Site cranes set this ride-on screed on upper floors, and the front hook point is yours. It stands on a 4 mm steel deck, on the machine's centreline.

Take the deck's top, at the eye's centre, as datum. Under the deck a 6 mm rib runs fore and aft, from 94 mm ahead of the datum to 75 mm behind it; the load must enter the deck above that rib. The crane hook's tip needs a 40 mm opening.

Slings hang from a spreader beam, so the pull is vertical: 6 kN, or 12 kN with snatching. It lives outdoors among wet concrete. Quantity: 150 a year.

A flat plate in line with the rib passes the pull straight down without bending the deck. It is 12 mm S235, laser cut, welded on and powder coated.

The hole is 44 mm, which leaves the hook tip 4 mm. Its centre is 58 mm up, so there are 36 mm of plate between hole and deck.

The outline tapers from a 120 mm foot to 84 mm at the top, 105 mm up, with 44 mm corner radii. The foot ends 60 mm either side of the centre, inside the rib's length.

Beside the hole 28 mm remains on each side: 12,000 / (2 x 28 x 12) = 18 N/mm². Above it there are 25 mm. That is far below yield, and leaves room for wear and for a sling that hangs a little askew.

CAD program (build123d, mm):

```python
"""Lifting eye."""

from build123d import *

PLATE_T = 12
ADD = Mode.ADD
CUT = Mode.SUBTRACT
PLANES = {"x": Plane.YZ, "y": Plane.XZ, "z": Plane.XY}


def mirrored(half):
    """An outline that is symmetric about its second axis, from one half."""
    return [*half, *[(-c[0], *c[1:]) for c in reversed(half)]]


def sweep_sketch(draw, axis, start, end, mode):
    """Extrudes what draw() sketches. axis: "x" (sketch in y, z), "y" (in x, z), "z" (in x, y) or a plane."""
    base = PLANES[axis] if isinstance(axis, str) else axis
    way = Vector(0, 1, 0) if isinstance(axis, str) and axis == "y" else base.z_dir
    with BuildSketch(Plane(base.origin + way * start, x_dir=base.x_dir, z_dir=base.z_dir)) as sketch:
        draw(sketch)
    extrude(sketch.sketch, amount=end - start, dir=way, mode=mode)


def pad(axis, corners, start, end, mode=ADD):
    """A prism on an outline; a corner's third number is its radius."""
    def draw(sketch):
        Polygon(*[c[:2] for c in corners], align=None)
        for c in corners:
            if c[2:] and c[2]:
                fillet(sketch.vertices().sort_by_distance((*c[:2], 0))[0], c[2])
    sweep_sketch(draw, axis, start, end, mode)


def boss(axis, diameter, spots, start, end, mode=ADD):
    def draw(sketch):
        for spot in spots:
            add(Pos(*spot) * Face(Wire.make_circle(diameter / 2)))
    sweep_sketch(draw, axis, start, end, mode)


def holes(axis, diameter, spots, start, end):
    boss(axis, diameter, spots, start, end, CUT)


with BuildPart() as eye:
    pad("y", mirrored([(60, 0), (42, 105, 44)]), -PLATE_T / 2, PLATE_T / 2)
    holes("y", 44, [(0, 58)], -PLATE_T, PLATE_T)

result = eye.part
```
